Two 12 V leads leave the end of a stainer's power box and enter the body through its rear wall. Cover them against splashes and snagging. In mm: x from the body's middle, y from the side walls' rear edges, z from the bench.

- The box's end is at x = -153. The leads leave it at y = -4.5, z = 32, through a 4.5 bore.
- The rear wall's outer face is at y = 2. The leads enter a 10 hole at x = -190, z = 28.
- A pilot for one 2.9 screw is at x = -206, z = 39.5.
- A flange of the box lies on the wall as far as x = -161, and stands out to y = 0.5.
- The side wall covers x = -235 to -217, with its rear edge at y = 0.
- Stay within x = -235 and y = -65.
- Water that gets in must run out.

Yearly need: 400.

The wall itself can be the fourth side, so the cover is a channel open toward it. It is laser-cut from 1 mm 5052 aluminium and bent. Inside, it is 12 mm high and 10 mm deep to the wall, ample for two thin leads and their turn into the hole.

Except near the ends, the top runs to the wall and turns up into an 8 mm flange, so splashes from above land outside. The bottom stops 2.5 mm short of the wall, and water drains through that gap.

The duct is 77.5 mm long and starts 1.5 mm from the box. Near both ends the flange and the edges next to the wall are cut away. There it passes 1 mm behind the box's flange and 0.5 mm behind the side wall's edge, while the middle lies flat on the rear wall. Beside the flange the top stops up to 2.5 mm short of the wall, so some water running down can get in at the ends. It does so at least 18 mm to the side of the hole, and falls out through the gap below.

It weighs about 7 g: 37.6 x 77.5 x 1 mm of aluminium, less 9.9 x 26.5 mm cut away at the ends. One screw through a 3.4 mm hole is enough.

The model, in CadQuery:

```python
"""Duct."""

import cadquery as cq

INNER = 217
REAR_Y = 2
CLEAR = {2.9: 3.4, 3: 3.4, 3.5: 4, 4: 4.5, 4.2: 4.8}
BOX_X = 153
BOX_FLANGE = 9
DUCT_X, DUCT_Y, DUCT_Z, DUCT_SCREW = (-232, -BOX_X - 1.5), -9, (21, 35), (-206, 39.5)


def block(x0, x1, y0, y1, z0, z1):
    return cq.Workplane("XY", origin=(x0, y0, z0)).box(x1 - x0, y1 - y0, z1 - z0, centered=False)


t, (z0, z1) = 1, DUCT_Z

# The bent strip: inner radius t, outer radius 2 * t
duct = (
    cq.Workplane("YZ", origin=(DUCT_X[0], 0, 0))
    .moveTo(REAR_Y, z1 + 8)
    .lineTo(REAR_Y, z1 + t)
    .tangentArcPoint((-2 * t, -2 * t))
    .lineTo(DUCT_Y + 2 * t, z1 - t)
    .tangentArcPoint((-t, -t))
    .lineTo(DUCT_Y + t, z0 + 2 * t)
    .tangentArcPoint((t, -t))
    .lineTo(-0.5, z0 + t)
    .lineTo(-0.5, z0)
    .lineTo(DUCT_Y + 2 * t, z0)
    .tangentArcPoint((-2 * t, 2 * t))
    .lineTo(DUCT_Y, z1 - 2 * t)
    .tangentArcPoint((2 * t, 2 * t))
    .lineTo(REAR_Y - 2 * t, z1)
    .tangentArcPoint((t, t))
    .lineTo(REAR_Y - t, z1 + 8)
    .close()
    .extrude(DUCT_X[1] - DUCT_X[0])
)

for x0, x1 in ((DUCT_X[0], 4 - INNER), (-BOX_X - BOX_FLANGE, DUCT_X[1])):
    duct = duct.cut(block(x0, x1, -0.5, REAR_Y, z0, z1 + 8))

screw_hole = (
    cq.Workplane("XZ", origin=(DUCT_SCREW[0], REAR_Y, DUCT_SCREW[1]))
    .circle(CLEAR[2.9] / 2)
    .extrude(t)
)
duct = duct.cut(screw_hole)

result = duct
```
